- The part is a drone's arm, from the hub to the motor mount. Datum: its inner end.
- Hub seat: 25.1 mm bore, around the first 41 mm, with a shoulder at -0.5 mm. A 6 mm pin crosses it level, at 31 mm.
- Motor mount: 25.1 mm bore from 316 mm outward, with a shoulder at 333.5 mm. A 3 mm key enters from above at 328.5 mm.
- The motor's axis stands at 351 mm.
- Thrust: 30 N up at the motor. Knock: 100 N from any side at 376 mm.
- A bundle of motor leads, 7.5 mm thick, runs inside.
- Six per craft, 300 a year. Every gram counts; used outdoors.

The knock is worst when it comes sideways, because the pin's holes then lie in the most stressed fibres: 100 N x 345 mm = 34.5 N m. With a 0.7 mm wall the section modulus there is about 225 mm³, so the stress is 153 MPa. I allow 165 MPa in 6061-T6. A 0.5 mm wall would see about 210 MPa. Thrust bends the tube upward, with the holes near the neutral axis, and gives only 31 MPa.

The bores ask for a 25 mm outside diameter. Plain drawn tube has it, so the part is just sawn to 333 mm, which leaves 0.5 mm to each shoulder. It weighs about 48 g.

The pin's 6 mm hole goes right through; the key's 3 mm hole only through the upper wall. Both are drilled and reamed in one jig, since the angle between them decides how upright the motor stands.

CAD program (CadQuery, mm):

```python
"""Arm tube. Along X from its inner end."""

import cadquery as cq

arm_d = 25
arm_wall = 0.7
arm_start_r = 124
arm_length = 333
pin_r = 155
pin_hole = 6  # reamed
mount_r = 440
key_x = 12.5
key_hole = 3  # reamed
pin_x = pin_r - arm_start_r
arm_key_x = mount_r + key_x - arm_start_r

tube = (
    cq.Workplane("YZ")
    .circle(arm_d / 2)
    .circle(arm_d / 2 - arm_wall)
    .extrude(arm_length)
)
pin = cq.Workplane("XZ").center(pin_x, 0).circle(pin_hole / 2).extrude(arm_d, both=True)
key = cq.Workplane("XY").center(arm_key_x, 0).circle(key_hole / 2).extrude(arm_d / 2)

result = tube.cut(pin).cut(key)
```
